Wanted: the worm for the pan and tilt drives of a camera head. It turns a bronze wheel of 64 teeth, normal module 1, 20 degree pressure angle, right hand, with axes 40.06 mm apart. The wheel must not be able to drive it backwards.

Datum is the wheel's axis, measured along the worm. Two 6 x 19 x 6 mm ball bearings have their inner faces at -20.3 and +21. They sit in 19 mm bores of a one-piece carrier whose lugs stand 42 mm apart, and the worm has to go in through a bore. A 6 mm bore pulley occupies +34 to +50, with two set screws at +46.5. At 4 N m on the wheel, the worm sees 125 N of thrust, 45 N of separating force and 0.18 N m; peaks are double. Speed reaches 160 rpm, in grease. Quantity: 4,000 a year.

The axis distance and tooth size lead to a pitch diameter of 16 mm with a single start. The lead angle is then 3.6 degrees, and the wheel can't drive back while friction exceeds 0.06.

Thread and shaft are one piece of C45, turned and threaded from bar. The thread is induction-hardened and its flanks polished to spare the bronze. Journals and pulley seat are ground in one holding so that they run true.

The outside diameter is 18 mm, so the worm passes through the carrier's 19 mm bore. The thread is 24 mm long, and its ends are chamfered over 1.5 mm each, which leaves 21 mm at full height. That is less than the 22.6 mm over which the wheel's tips reach inside the worm's, but in the wheel's middle plane the flanks touch only within about 3 mm of the datum, so the chamfers cost no contact.

The 9.5 mm necks bear on the inner rings only, with 0.8 mm radii where they meet the thread. The journals are 6.005 mm for a light press. The pulley seat is 5.98 mm, so that the pulley slides on, and has a flat 8 mm long for one set screw.

The model, in CadQuery:

```python
"""Worm. Single start, right hand."""

import math
import cadquery as cq

MODULE = 1
WORM_D = 16
FLANK_GAP = 0.01
HELIX = math.degrees(math.asin(MODULE / WORM_D))  # 3.6 degrees
LEAD = math.pi * MODULE / math.cos(math.radians(HELIX))  # the wheel's transverse pitch
CARRIER_IN = 21
CARRIER_OUT = 27
JOURNAL = 6
WORM_L = 24
WORM_NECK = 9.5
NECK_ROUND = 0.8
WORM_END = 50
PLUG_IN = 0.7


def tan(degrees):
    return math.tan(math.radians(degrees))


WORM_TIP, WORM_ROOT = WORM_D / 2 + MODULE, WORM_D / 2 - 1.25 * MODULE
WORM_GAP = LEAD / 2 + FLANK_GAP - 2 * 1.25 * MODULE * tan(20)  # width of the groove at its root
WORM_SEATS, WORM_TAIL = (PLUG_IN - CARRIER_IN, CARRIER_IN), PLUG_IN - CARRIER_OUT
WORM_JOURNAL, PULLEY_SEAT, JOURNAL_END, FLAT_DEEP, FLAT_L = JOURNAL + 0.005, JOURNAL - 0.02, CARRIER_OUT + 1, 0.5, 8


def worm_profile():
    j, p, neck, half = WORM_JOURNAL / 2, PULLEY_SEAT / 2, WORM_NECK / 2, WORM_L / 2
    return [(p - 0.4, WORM_END), (p, WORM_END - 0.4), (p, JOURNAL_END + 0.3), (j, JOURNAL_END), (j, WORM_SEATS[1]),
            (neck, WORM_SEATS[1]), (neck, half), (WORM_ROOT, half), (WORM_TIP, half - 1.5),
            (WORM_TIP, 1.5 - half), (WORM_ROOT, -half), (neck, -half), (neck, WORM_SEATS[0]), (j, WORM_SEATS[0]), (j, WORM_TAIL + 0.4), (j - 0.4, WORM_TAIL)]


over = WORM_TIP + 0.2
mouth = WORM_GAP / 2 + (over - WORM_ROOT) * tan(20)
groove = (
    cq.Workplane("XZ")
    .polyline([(WORM_ROOT, -WORM_GAP / 2), (over, -mouth), (over, mouth), (WORM_ROOT, WORM_GAP / 2)])
    .close()
    .sweep(cq.Wire.makeHelix(LEAD, LEAD, WORM_D / 2), isFrenet=True)
)

# the box holds only the two circles where the necks meet the thread's ends
reach, end = WORM_NECK / 2 + 0.5, WORM_L / 2 + 0.5
worm = (
    cq.Workplane("XZ")
    .polyline([(0, WORM_END), *worm_profile(), (0, WORM_TAIL)])
    .close()
    .revolve(360, (0, 0, 0), (0, 1, 0))
    .edges(cq.selectors.BoxSelector((-reach, -reach, -end), (reach, reach, end), boundingbox=True))
    .fillet(NECK_ROUND)
)
for k in range(-5, 5):
    worm = worm.cut(groove.translate((0, 0, k * LEAD)))

flat = cq.Workplane("XY", origin=(-JOURNAL, -JOURNAL, WORM_END - FLAT_L)).box(
    2 * JOURNAL, JOURNAL / 2 + FLAT_DEEP, FLAT_L, centered=False
)

result = worm.cut(flat)
```
